In an underwater thruster, a gearmotor sits well ahead of the propeller's bearing. This part joins it to the tail cone and keeps both shafts in line. 400 a year.

All distances run from the bearing's inner face toward the motor.
- Bearing: 13 mm outside; its outer ring must be clamped against the cone's shoulder. Up to 100 N pushes it toward the motor.
- Cone: M14 x 1 thread from 3 to 10 mm, then a 40 mm H7 bore from 13 mm to its end at 44 mm.
- Motor: face at 89 mm, 36 mm across, 337 g, with a 22 mm boss 2 mm high and four M3 threads on a 28 mm circle. Peak torque 0.65 N m.
- The propeller shaft runs through the middle: 7.5 mm across, with a 12 mm coupling from 70 to 85 mm. Its set screw, at 77 mm, must be reached from the side.
- Dry inside.

The motor's face lies 89 mm from the bearing, and a short M14 thread alone would not keep it in line. So the mount is a long spool with a second seat: a 40 mm collar, h7, that pilots in the last 4.5 mm of the cone's bore.

The threaded nose presses on the bearing's outer ring only, with a 10.52 mm bore that clears the inner ring and the shaft. Behind it the stem is 18 mm outside and 14 mm inside, which passes the coupling.

The motor's boss sits in a 22 mm recess in a 5 mm flange. I turn both pilots and the motor's face in one chucking, because their common axis is the purpose of the part.

The motor's screws go in from the bearing end, so the collar has four 7 mm holes for screws and driver. A 4 mm side hole admits the set screw's key, and flats 32 mm apart on the flange take a spanner. Bar in 6061 needs no coating in dry air.

CAD program (FreeCAD, mm):

```python
"""Stern motor mount. The bearing's inner face is at z = -15, and the motor lies toward -z: 89 mm in the brief is z = -104."""

import FreeCAD as App
import Part
from FreeCAD import Vector
from math import cos, radians, sin

POD_D = 52
SPIGOT_L = 14
CONE_L = 45
CONE_BORE = 40
CONE_AF = 32
BEARING_Z = -15
MOUNT_THREAD = 14
MOUNT_BORE = 10.52
MOUNT_NOSE_Z = -19.5
STERN_PILOT_D = CONE_BORE - 0.01
STERN_PILOT_Z = -54.5
STERN_STEM_D, STERN_STEM_BORE, STERN_STEM_Z, DRIVER_HOLE = 18, 14, -38, 7
STERN_MOTOR_Z = -104
STERN_MOTOR_D = 36
STERN_BOSS_D = 22
STERN_FLANGE = 5
STERN_SCREW_R = 14
STERN_SET_Z = STERN_MOTOR_Z + 12


def half_section(*corners):
    """Half section of a round piece from corners (diameter, z) or (diameter, z, chamfer)."""
    spots = [Vector(c[0] / 2, 0, c[1]) for c in corners]
    points = []
    for k, (corner, spot) in enumerate(zip(corners, spots)):
        if len(corner) > 2:
            for way in (-1, 1):
                points.append(spot + (spots[(k + way) % len(spots)] - spot).normalize() * corner[2])
        else:
            points.append(spot)
    return Part.Face(Part.makePolygon(points + points[:1]))


def bolt_circle(radius, count, start=0):
    return [(radius * cos(radians(start + k * 360 / count)), radius * sin(radians(start + k * 360 / count))) for k in range(count)]


def mount_nose(pilot):
    """Corners of a motor mount's threaded nose, which clamps the bearing's outer ring."""
    return [(MOUNT_BORE, BEARING_Z), (pilot, BEARING_Z, 0.3), (pilot, MOUNT_NOSE_Z), (MOUNT_THREAD, MOUNT_NOSE_Z - 0.7)]


def spanner_flats(z, height):
    """What is cut from a tail cone or its motor mount for the spanner."""
    return [Part.makeBox(10, POD_D, height, Vector(x, -POD_D / 2, z)) for x in (-CONE_AF / 2 - 10, CONE_AF / 2)]


flange, mouth, boss = STERN_MOTOR_Z + STERN_FLANGE, -CONE_L - SPIGOT_L, STERN_BOSS_D + 0.01
section = half_section(*mount_nose(12.7), (MOUNT_THREAD, STERN_STEM_Z + 6), (STERN_STEM_D, STERN_STEM_Z + 2), (STERN_STEM_D, STERN_PILOT_Z),
                       (STERN_PILOT_D, STERN_PILOT_Z, 0.5), (STERN_PILOT_D, mouth, 0.3), (STERN_STEM_D, mouth), (STERN_STEM_D, flange),
                       (STERN_MOTOR_D, flange), (STERN_MOTOR_D, STERN_MOTOR_Z, 0.3), (boss, STERN_MOTOR_Z, 0.3), (boss, STERN_MOTOR_Z + 2.3),
                       (STERN_STEM_BORE, STERN_MOTOR_Z + 2.3), (STERN_STEM_BORE, STERN_STEM_Z), (MOUNT_BORE, STERN_STEM_Z + 1.05))
mount = section.revolve(Vector(0, 0, 0), Vector(0, 0, 1), 360)
for d, z, depth in ((3.4, STERN_MOTOR_Z, STERN_FLANGE), (DRIVER_HOLE, mouth, STERN_PILOT_Z - mouth)):  # screws and their driver pass the collar
    mount = mount.cut([Part.makeCylinder(d / 2, depth, Vector(x, y, z)) for x, y in bolt_circle(STERN_SCREW_R, 4, 45)])
mount = mount.cut(Part.makeCylinder(4 / 2, 10, Vector(0, 0, STERN_SET_Z), Vector(1, 0, 0)))  # way in for the set screw's key
mount = mount.cut(spanner_flats(STERN_MOTOR_Z, STERN_FLANGE))

result = mount
Part.show(result)
```
